This pin joins a push rod to the fork at the tail of a robot's aluminium forearm. The rod's eye turns on it; the pin stands still in the fork.

Measure from the fork's near face, inward. The cheeks lie at 0 to 20 and 96 to 116, each with a bore of 50. The near face has four M6 threads on a circle of 68, at 45°. In the eye sit two taper bearings of bore 40; the backs of their cones stand at 33 and 83, with a spacer between. A seal for a 50 shaft has its lip at 25. A loose sleeve, bore 40, fills 83 to 118, and a bought nut M40 x 1.5, 11 thick, follows. A cap leaves room up to 131.

The rod pushes and pulls with 12 kN when holding, and up to 47 kN at the motor's peak. 150 a year.

Everything slides on from the far end, so the diameters step down that way: flange, a land of 50, a journal of 40, the thread.

At 47 kN each cheek takes 23.5. From the cheek's middle to the cone's middle are about 32 mm, so the journal sees 764 N m / 6.28 cm³ = 120 MPa. Quenched and tempered 42CrMo4 bears that easily, both ways.

The land fills the near cheek, carries the seal and ends at 33 as the first cone's stop. Its end has a 20° cone, so the seal's lip slides on unhurt. The journal is ground 0.02 under 40, for cones that slide and are then clamped.

The thread starts at 117, 1 mm inside the sleeve, after a 3 mm undercut, so the nut clamps the stack solid. The pin ends at 130, 1 short of the cap. A flange of 84 x 8 with four screw holes keeps it from turning. It is turned from bar, then ground.

The part in OpenSCAD (millimetres):

```openscad
// Tail pin.

$fn = 180;

FIT = 0.03;
SEAT_FIT = 0.02;
SEAL_LEAD_ANGLE = 20;  // DIN 3760: the cone on a seal's land, and what it takes off the diameter
SEAL_LEAD = 3.6;
CLEAR = 6.6;  // M6
BORE = 40;  // 32008
LAND = 50;
THREAD_L = 12;
UNDERCUT_D = 37.7;
UNDERCUT_W = 3;
THREAD_UNDER = 1;  // the thread starts under the last ring
TAIL_OUT = 58;
PIN_FLANGE_D = 84;
PIN_FLANGE_T = 8;
PIN_SCREWS_D = 68;
PIN_SCREWS = 4;
SLEEVE_L = 35;
EYE_CONE = 25;
EDGE = 1;
eps = 0.5;

land = TAIL_OUT - EYE_CONE;
journal = 2 * EYE_CONE + SLEEVE_L;
end = land + journal;
start = end - THREAD_UNDER;
top = end + THREAD_L;

flange_r = PIN_FLANGE_D / 2;
land_r = (LAND - FIT) / 2;
journal_r = (BORE - SEAT_FIT) / 2;
thread_r = BORE / 2;

// How far the cone on a seal's land goes in, and along.
inward = SEAL_LEAD / 2;
along = inward / tan(SEAL_LEAD_ANGLE);

module lathe_section() {
    polygon([
        [0, -PIN_FLANGE_T],
        // flange
        [flange_r - EDGE, -PIN_FLANGE_T],
        [flange_r, -PIN_FLANGE_T + EDGE],
        [flange_r, -EDGE],
        [flange_r - EDGE, 0],
        // seal's land
        [land_r, 0],
        [land_r, land - along],
        [land_r - inward, land],
        // journal
        [journal_r, land],
        [journal_r, start - UNDERCUT_W],
        // undercut
        [UNDERCUT_D / 2, start - UNDERCUT_W],
        [UNDERCUT_D / 2, start],
        // thread
        [thread_r, start],
        [thread_r, top - EDGE],
        [thread_r - EDGE, top],
        [0, top]
    ]);
}

module pin_holes() {
    for (k = [0 : PIN_SCREWS - 1])
        rotate([0, 0, 45 + 360 * k / PIN_SCREWS])
            translate([PIN_SCREWS_D / 2, 0, -PIN_FLANGE_T - eps])
                cylinder(d = CLEAR, h = PIN_FLANGE_T + 2 * eps);
}

difference() {
    rotate_extrude() lathe_section();
    pin_holes();
}
```
